A hand mixer's two beaters leave the housing through this plate, which lies under a greased gearbox and above the food. Heights are from the housing's underside, positions from the midpoint between the beaters.

- Two plastic spindles, 11.8 mm across, turn at up to 1,333 rpm on centres of 34.6 mm and end 5 mm below the underside.
- Circlips on the spindles turn 5.7 mm above the underside.
- The housing's opening is at least 24 by 57.2 mm, its centre 3.5 mm toward the heel. Its two halves close round the plate, with a ledge at 3.5 mm and a keeper at 5.2 mm.
- Grease that drips must not reach the bowl.
- With the beaters off, the mixer rests on this plate and on a rear foot 5.5 mm below the underside.
- It is seen, splashed and wiped clean.
- 200,000 a year.

Grease will drip, so I make the plate a tray rather than a flat cover. Its floor is 2 mm thick, and round each spindle a collar rises 8.5 mm from it. Grease lying in the tray would have to reach that height before it could run out along a spindle. The collars stop 0.7 mm under the circlips.

Their bores taper from 12.8 to 12.6 mm, which leaves 0.4 mm or more round the spindles, so nothing rubs.

A 1.5 mm brim lies between ledge and keeper, and the closing halves trap it without screws. Below the brim the pad tapers by 1 degree and ends at 5.5 mm, level with the rear foot.

It is injection moulded in flame-retardant ABS, parted under the brim, with the gate on the brim where the housing hides it.

CAD program (FreeCAD, mm):

```python
"""Socket plate. A tray under the gears, trapped between the shells. The spindles fill its two tall collars."""

import FreeCAD as App
import Part
from FreeCAD import Vector
from math import cos, pi, radians, sin, tan

WALL = 2
PLAY = 0.2
PAD_X = 3.5
PAD_L = 24
PAD_DEPTH = 5.5
PAD_Y = 28.5
PAD_R = 2.5
SOCKET_D, SOCKET_WALL, BRIM_Z, BRIM_W, BRIM_T = 12.8, 1.3, 3.5, 2, 1.5  # the socket plate's collars and brim
MODULE = 1
TEETH = 27
STARTS = 2
HELIX = 20
WHEEL_R = MODULE * TEETH / cos(radians(HELIX)) / 2
WORM_R = MODULE * STARTS / sin(radians(HELIX)) / 2
BEATER_Y = WHEEL_R + WORM_R
SOCKETS = [(0, -BEATER_Y), (0, BEATER_Y)]


def rounded_rect(length, width, radius, z):
    x, y = length / 2 - radius, width / 2 - radius
    centres = [(PAD_X + x, y), (PAD_X - x, y), (PAD_X - x, -y), (PAD_X + x, -y)]
    arcs = [
        Part.ArcOfCircle(Part.Circle(Vector(cx, cy, z), Vector(0, 0, 1), radius), i * pi / 2, (i + 1) * pi / 2)
        for i, (cx, cy) in enumerate(centres)
    ]
    edges = []
    for i, arc in enumerate(arcs):
        edges.append(arc.toShape())
        edges.append(Part.makeLine(arc.EndPoint, arcs[(i + 1) % 4].StartPoint))
    return Part.Wire(edges)


def tapered_block(length, width, radius, z_top, z_bottom, taper):
    inset = (z_top - z_bottom) * tan(radians(taper))
    upper = rounded_rect(length, width, radius, z_top)
    lower = rounded_rect(length - 2 * inset, width - 2 * inset, radius - inset, z_bottom)
    return Part.makeLoft([lower, upper], True, True)


r, top = SOCKET_D / 2, BRIM_Z + BRIM_T
plate = tapered_block(PAD_L, 2 * PAD_Y, PAD_R, BRIM_Z, -PAD_DEPTH, 1)
bottom = min(plate.Faces, key=lambda face: face.CenterOfMass.z)
plate = plate.makeFillet(1.5, bottom.Edges)

brim = Part.Face(rounded_rect(PAD_L + 2 * BRIM_W, 2 * (PAD_Y + BRIM_W), PAD_R, BRIM_Z)).extrude(Vector(0, 0, BRIM_T))
pocket = tapered_block(
    PAD_L - 2 * BRIM_T, 2 * (PAD_Y - BRIM_T), PAD_R - BRIM_T, top, WALL - PAD_DEPTH, 1
)

collars = [
    Part.makeCone(
        r + SOCKET_WALL + PLAY, r + SOCKET_WALL, top + PAD_DEPTH - WALL, Vector(x, y, WALL - PAD_DEPTH)
    )
    for x, y in SOCKETS
]
bores = [Part.makeCone(r - PLAY / 2, r, top + PAD_DEPTH, Vector(x, y, -PAD_DEPTH)) for x, y in SOCKETS]

result = plate.fuse(brim).cut(pocket).multiFuse(collars).cut(bores).removeSplitter()
Part.show(result)
```
